A hatch in the base of a robot gives access to its backup batteries. This part seals it. Positions run from the centre of the hatch.

- The hatch is a flat aluminium plate, 70 × 104 mm and 4 mm thick, with 5 mm corners. It lies on a machined pad of the same outline.
- The opening in the pad is 48 × 76 mm and must stay free.
- Only four screws hold the hatch, at x ±28, y ±45 mm. Their 5 mm shoulders stop it 1.5 mm from the pad.
- The seal must hold midway between screws too, where the plate bends away.
- Oily coolant mist and water jets, IP65.
- It is opened for each battery change.
- 400 a year.

Oil rules out many rubbers; NBR stands it. The gasket is cut from soft 2 mm sheet, 40 Shore A, so the 1.5 mm gap squeezes it by a quarter at the screws.

The long sides have 90 mm between screws, and a wide gasket would push the plate away there. I therefore make it a band 4 mm wide along the edge. With the widenings at the screws that is about 1,500 mm² of rubber; filling the whole pad would take 3,550 mm² and more than twice the force. I estimate that 16% of squeeze is left midway, still to be tested. That counts on the 40 Shore A: the common 70 Shore A sheet is about three times as stiff and would bend the plate much further away, so it must not be used instead.

Round each screw the band widens to a 6 mm radius, with a 5.4 mm hole for the shoulder. That leaves 3.3 mm of rubber on the inner side of the hole, and the opening stays free.

The model, in OpenSCAD:

```openscad
// Hatch gasket.

$fn = 96;

GASKET = 2;
HATCH_W = 70;
HATCH_H = 104;
HATCH_R = 5;
HATCH_BAND = 4;  // width of its gasket, narrow enough for four screws to squeeze all round

function corners(x, y) = [[x, y], [-x, y], [-x, -y], [x, -y]];

HATCH_SCREWS = corners(HATCH_W / 2 - 7, HATCH_H / 2 - 7);

m = 4;
thickness = GASKET;
eps = 0.01;

module disc(d, points = [[0, 0]]) {
    for (p = points)
        translate(p)
            circle(d = d);
}

module oblong(w, h, r) {
    offset(r = r)
        square([w - 2 * r, h - 2 * r], center = true);
}

// An opening, less a boss at each screw that reaches out to the wall.
module bossed(screws, r) {
    difference() {
        children();
        for (p = screws)
            hull()
                disc(2 * r, [p, p + 50 * p / norm(p)]);
    }
}

module hatch_outline(grow = 0) {
    oblong(HATCH_W + 2 * grow, HATCH_H + 2 * grow, HATCH_R + grow);
}

difference() {
    linear_extrude(thickness)
        hatch_outline();
    translate([0, 0, -eps])
        linear_extrude(thickness + 2 * eps) {
            bossed(HATCH_SCREWS, 6)
                hatch_outline(-HATCH_BAND);
            disc(m + 1.4, HATCH_SCREWS);
        }
}
```
